This arm carries the three far grips of a photomask pick and slides to suit the plate. Datum: the near corner of a 152 plate, x along the near edge, y along the side edge, mm.
- Guide: a channel 3.1 wide, floor at x = -11.5, from y = 14 to 101.
- Clamp: a 2 mm screw tip at y = 96 and a heel at y = 77 to 82, both pressing toward the floor from x = -16.5. Plates of 152 and 177.4 need positive settings. Travel is 38 in, stopped by the guide's end, and 26 out, stopped by the heel.
- Grips, with 3.2 slots and M2 screws: side roller, edge x = -4.5, screw (-7.1, 143.5); corner roller and pad, edge y = 156.5, screws (4.5, 159.1) and (22.5, 159.1). The steel ends at x = 26.

Loads: at the pad, which touches the plate from x = 15 to 20, 20 N outward and 22 N across the plane; 18 N back at the side roller. Washed weekly, 300 a year.

All three grips and the guide share one plane, so a flat L of 3 mm sheet does the whole job. It is laser cut, then drilled and tapped M2 in three places.

The long leg is 5 wide. Two notches, 0.5 deep and 25.4 apart, take the screw's tip for the two plate sizes; their 45 degree sides let it find the bottom. The outward 20 N bends the leg at a notch with 20 x 31.5 / (3 x 4.5² / 6) = 62 MPa. The loads across the plane add about as much at the guide's end, with some twist. 17-4PH leaves room for a knock, and the clamp's tip marks it less than soft steel.

A tab 9 wide carries the side roller, and its lower edge is the inner stop. At the leg's end a barb stands 1 mm high and meets the clamp's heel after 26 mm, so the arm cannot fall out. The short leg is 5.5 wide, rounded outside.

The model, in build123d:

```python
"""Far arm."""

from build123d import *

MASK = 152
SHEET = 3  # the arm's thickness
BAR_IN, BAR_OUT = 4.5, 10  # the steel's two edges, from the mask's edge
SCREW_D = 2
SCREW_OFF = 7.1
FAR_ROLLER_Y = 143.5
CORNER_ROLLER_X = 4.5
PAD_X = 22.5
PAD_FRONT = 5
PAD_NIB = 1.5
TIP_X = PAD_X + PAD_FRONT - PAD_NIB  # where the arm ends inside its pad
SLEEVE_BACK = 1.5
SLEEVE_END = 101
ARM_W, TAB_W = 5, 9
ARM_IN = -BAR_OUT - SLEEVE_BACK
ARM_OUT = ARM_IN - ARM_W
INDEX_SIZES, INDEX_W, INDEX_DEPTH = (MASK, 177.4), 2.2, 0.5  # notches for the thumbscrew's tip, at 6025 and 7025 masks
BARB_L, BARB_H = 3, 1  # on the arm's end, where it meets the clamp's heel
SPAN = (SLEEVE_END - FAR_ROLLER_Y + TAB_W / 2, 26)  # plates of 114 to 178; thinner ones need rollers and pads of their own
ROCKER_Y = 77
THUMB_Y = 96


def outline(*corners):
    """A face through corners (x, y) or (x, y, radius)."""
    with BuildSketch() as face:
        with BuildLine():
            Polyline([c[:2] for c in corners], close=True)
        make_face()
        for x, y, radius in (c for c in corners if len(c) == 3):
            fillet(face.vertices().sort_by_distance((x, y, 0))[0], radius)
    return face.sketch


inner, outer = MASK + BAR_IN, MASK + BAR_OUT
low, high = FAR_ROLLER_Y - TAB_W / 2, FAR_ROLLER_Y + TAB_W / 2
barb = ROCKER_Y - SPAN[1]
with BuildPart() as arm:
    with BuildSketch():
        add(outline((ARM_OUT, barb), (ARM_OUT - BARB_H, barb), (ARM_OUT - BARB_H, barb - BARB_L, 1), (ARM_IN, barb - BARB_L, 1),
                    (ARM_IN, low), (-BAR_IN, low, 1), (-BAR_IN, high, 1), (ARM_IN, high, 1),
                    (ARM_IN, inner, 1.5), (TIP_X, inner, 1), (TIP_X, outer, 2), (ARM_OUT, outer, 7.5)))
        with Locations([(ARM_OUT + INDEX_DEPTH / 2, THUMB_Y + MASK - size) for size in INDEX_SIZES]):
            Trapezoid(INDEX_W + 2 * INDEX_DEPTH, INDEX_DEPTH, 45, rotation=-90, mode=Mode.SUBTRACT)
        with Locations((-SCREW_OFF, FAR_ROLLER_Y), (CORNER_ROLLER_X, MASK + SCREW_OFF), (PAD_X, MASK + SCREW_OFF)):
            Circle(SCREW_D / 2, mode=Mode.SUBTRACT)
    extrude(amount=SHEET / 2, both=True)

result = arm.part
```
